- Leads a cable out of the roof of a gas-filled housing and turns it level, toward the front, where it arches to a moving camera carrier.
- Datum: centre of the 10 mm wire hole in the roof; x forward, z up from the roof.
- The roof is flat for 16 mm to each side and 21 mm behind the hole. It has M3 threads at x = ±11, y = ±11, 7 mm deep.
- The cable is 9 mm thick and leaves through a bought M16 × 1.5 gland: thread 6 mm long, nut 20.5 mm over its corners. The gland's axis lies at z = 12.5 and its seat at x = 17, to suit the cable's length.
- Inside, the stripped cable is 3.5 mm thick and has a rubber grommet, 10.3 mm outside and 8.5 mm long, at the roof.
- The cable flexes with each lift. 1 bar of gas inside, 10 m of water outside.
- One per crawler, 150 a year.

Two drilled ways that meet make the turn: a 10 mm hole, 15 mm up from the roof, and a 14 mm hole, 20 mm in from the front behind the M16 thread. No pocket or second cover is needed. The block is milled from 6061: the side profile first, then holes from three faces.

It is 32 mm long, 30 mm wide and 23.5 mm high, so it stays on the flat of the roof. With the axis at 12.5 mm the gland's nut clears the roof by 2.2 mm.

An O-ring groove on a 14.5 mm circle surrounds the wire hole. The four screws stand outside it and outside the gas.

The top slopes down toward the rear. The front heads sit 3.5 mm deep, but the rear ones go 9.5 mm below the top level, since at 3.5 mm they would stand out of the slope. Counterbores are 6.4 mm, which leaves 0.8 mm of wall at the sides.

The model, in FreeCAD:

```python
"""Gland block, drawn where it sits on the crawler: the brief's datum lies at x = -5, y = 0, z = 146."""

import FreeCAD as App
import Part
from FreeCAD import Vector
from math import radians, tan

CORD_GROOVE = 2.1
CORD_DEPTH = 1.15
SPINE_TOP = 146
BLOCK_REAR, BLOCK_FRONT, BLOCK_Y, BLOCK_TOP, JUMPER_Z = -20, 12, 15, 169.5, 158.5
BLOCK_SCREWS = [(x, s * 11) for x in (-16, 6) for s in (-1, 1)]
BLOCK_WIRE_X = -5
CLEARANCE = {1.6: 1.8, 2: 2.4, 2.5: 2.9, 3: 3.4, 4: 4.5, 5: 5.5, 6: 6.6}
COUNTERBORE = {2.5: 5.3, 3: 6.4}  # the head keeps more room than the clearance hole gives the shank
X, Z = Vector(1, 0, 0), Vector(0, 0, 1)
POINT = tan(radians(20))  # drills have 140 degree points


def hole(point, way, d, depth):
    """A drilled hole from point along way."""
    r = d / 2
    tip = Part.makeCone(r, 0, r * POINT, point + way * depth, way)
    return Part.makeCylinder(r, depth, point, way).fuse(tip).removeSplitter()


def tapped(point, way, d, depth, pitch):
    thread = Part.makeCylinder(d / 2, depth, point, way)
    return thread.fuse(hole(point, way, d - pitch, depth + 2 * pitch)).removeSplitter()


def counterbored(point, way, size, depth, seat, head):
    """Clearance hole for a cap screw, whose head lies seat deep."""
    shank = Part.makeCylinder(CLEARANCE[size] / 2, depth, point, way)
    return Part.makeCylinder(head / 2, seat, point, way).fuse(shank).removeSplitter()


def ring_groove(d, at, width, depth):
    """A seal groove along a circle of diameter d."""
    outer = Part.makeCylinder((d + width) / 2, depth, at)
    inner = Part.makeCylinder((d - width) / 2, depth, at)
    return outer.cut(inner)


# side profile, with the 1.5 chamfer at the top of the front
profile = [
    (BLOCK_REAR, SPINE_TOP),
    (BLOCK_FRONT, SPINE_TOP),
    (BLOCK_FRONT, BLOCK_TOP - 1.5),
    (BLOCK_FRONT - 1.5, BLOCK_TOP),
    (BLOCK_REAR + 14, BLOCK_TOP),
    (BLOCK_REAR, BLOCK_TOP - 4),
]
points = [Vector(x, -BLOCK_Y, z) for x, z in profile]
block = Part.Face(Part.makePolygon(points + points[:1])).extrude(Vector(0, 2 * BLOCK_Y, 0))

wire_entry = Vector(BLOCK_WIRE_X, 0, SPINE_TOP)
block = block.cut(ring_groove(14.5, wire_entry, CORD_GROOVE, CORD_DEPTH))
block = block.cut(hole(wire_entry, Z, 10, 15))

jumper = Vector(BLOCK_FRONT, 0, JUMPER_Z)
block = block.cut(tapped(jumper, -X, 16, 8, pitch=1.5))
block = block.cut(hole(jumper, -X, 14, 20))

for screws, seat in ((BLOCK_SCREWS[2:], 3.5), (BLOCK_SCREWS[:2], 9.5)):
    for x, y in screws:
        block = block.cut(counterbored(Vector(x, y, BLOCK_TOP), -Z, 3, BLOCK_TOP - SPINE_TOP, seat, head=COUNTERBORE[3]))

result = block.removeSplitter()
Part.show(result)
```
